This part closes the top of a spin coater's motor and holds the upper spindle bearing. The motor's top face is z = 0.

- Motor: 76 mm across, bore 52 H7, M4 threads on radius 32 at 45°.
- Mounting plate: rests on the part at z 10.5, bore 40.2, M4 screws from above on radius 30 at 0° and every 90°.
- Bearing: 12 x 28 x 8, underside at z 37, already on the spindle when the part is lowered over it. A wave spring, 22 to 27.6 mm across and 2 mm high when fitted, presses it down with 40 N.
- Spindle above the bearing: 11.9 mm.
- Slinger: underside at z 55.5; its skirt, bore 21, hangs to z 52.5.
- V-ring for a 40 mm neck, z 42 to 49.

Radial load at the bearing: 15 N at the wafer x 142 / 90 = 24 N, at 10,000 rpm. Resist and isopropanol run down outside. 300 a year.

The bearing must run true to the motor, so the 51.97 mm pilot and the 28 H7 seat are turned in one chucking. The material is 6061, anodised against resist and solvent.

The 76 mm flange is 10.5 mm thick. The screws into the motor are counterbored, since the mounting plate lies on top; four M4 threads take the plate's own screws.

A 40 mm neck carries the bearing, with a 6 mm wall round the seat. Below the seat the bore is 30 mm and passes the bearing freely, then a cone leads it in. The outer ring can slide in the seat, and the spring bears on a shoulder at z 47.

Liquid is kept out by shape. The neck's roof falls 1.5 mm outward. A collar 18 mm across rises inside the slinger's skirt with 1.5 mm all round, and ends 1 mm below the slinger. Its 13 mm mouth leaves 0.55 mm round the spindle.

The model, in FreeCAD:

```python
"""Spindle nose. Upper end shield; its neck carries the upper bearing close under the chuck."""

import math
import FreeCAD as App
import Part
from FreeCAD import Vector

CLEAR = {3: 3.4, 4: 4.5, 5: 5.5, 6: 6.6}  # ISO 273 medium
EDGE = 0.5  # edge break and lead-in
DECK_Z = 160
SHEET = 1.5
PLATE_T = 10
PLATE_Z = DECK_Z - SHEET - PLATE_T
MOUNT_SCREW_R = 30
MOTOR_D = 76
MOTOR_BORE = 52
MOTOR_SCREW_R = 32
PILOT_PLAY, PILOT_L = 0.03, 3
FLANGE_T, FLANGE_COUNTERBORE = 10.5, (8, 5.5)
MOTOR_TOP_Z = PLATE_Z - FLANGE_T
BEARING_W = 8
UPPER_BEARING = (12, 17.1, 28)
UPPER_BEARING_Z = 175
NECK_D, NECK_BORE, NECK_MOUTH, NECK_RELIEF, NECK_R, NECK_LEAD = 40, 30, 13, 22, 1, 2
NECK_EAVES_Z, NECK_FALL, NECK_COLLAR_D, NECK_TOP_Z = 188, 1.5, 18, 192.5  # its roof sheds liquid; a collar guards the mouth
WAVE_FITTED = 2
NECK_ROOF, NECK_RELIEF_H = UPPER_BEARING_Z + BEARING_W + WAVE_FITTED - MOTOR_TOP_Z, 1


def half_section(*corners):
    """The section of a turned piece, from corners (diameter, z)."""
    points = [Vector(d / 2, 0, z) for d, z in corners]
    return Part.Face(Part.makePolygon(points + points[:1]))


def rims(part, *circles):
    """The round edges about z that are given as (diameter, z)."""
    return [
        edge
        for edge in part.Edges
        if isinstance(edge.Curve, Part.Circle)
        and any(abs(2 * edge.Curve.Radius - d) < 0.004 and (edge.Curve.Center - Vector(0, 0, z)).Length < 0.004 for d, z in circles)
    ]


def bolt_circle(radius, start=0, count=4):
    angles = [math.radians(start + k * 360 / count) for k in range(count)]
    return [(radius * math.cos(a), radius * math.sin(a)) for a in angles]


MOUNT_SCREWS = bolt_circle(MOUNT_SCREW_R)
MOTOR_SCREWS = bolt_circle(MOTOR_SCREW_R, 45)

top, eaves, seat = NECK_TOP_Z - MOTOR_TOP_Z, NECK_EAVES_Z - MOTOR_TOP_Z, UPPER_BEARING_Z - MOTOR_TOP_Z
pilot = MOTOR_BORE - PILOT_PLAY
nose = half_section(
    (NECK_BORE, -PILOT_L), (pilot, -PILOT_L), (pilot, 0), (MOTOR_D, 0), (MOTOR_D, FLANGE_T), (NECK_D, FLANGE_T),
    (NECK_D, eaves), (NECK_COLLAR_D, eaves + NECK_FALL), (NECK_COLLAR_D, top),
    (NECK_MOUTH, top), (NECK_MOUTH, NECK_ROOF + NECK_RELIEF_H), (NECK_RELIEF, NECK_ROOF + NECK_RELIEF_H), (NECK_RELIEF, NECK_ROOF),
    (UPPER_BEARING[2], NECK_ROOF), (UPPER_BEARING[2], seat - NECK_LEAD), (NECK_BORE, seat - 2 * NECK_LEAD),
).revolve(Vector(0, 0, 0), Vector(0, 0, 1), 360)
nose = nose.makeFillet(NECK_R, rims(nose, (NECK_D, eaves), (NECK_COLLAR_D, eaves + NECK_FALL)))
nose = nose.makeChamfer(EDGE, rims(nose, (pilot, -PILOT_L), (MOTOR_D, 0), (MOTOR_D, FLANGE_T), (NECK_COLLAR_D, top)))

holes = []
for x, y in MOTOR_SCREWS:
    holes.append(Part.makeCylinder(CLEAR[4] / 2, FLANGE_T + 2, Vector(x, y, -1)))
    holes.append(Part.makeCylinder(FLANGE_COUNTERBORE[0] / 2, FLANGE_COUNTERBORE[1] + 1, Vector(x, y, FLANGE_T - FLANGE_COUNTERBORE[1])))
for x, y in MOUNT_SCREWS:
    holes.append(Part.makeCylinder(4 / 2, FLANGE_T + 2, Vector(x, y, -1)))  # tapped M4

result = nose.cut(holes)
Part.show(result)
```
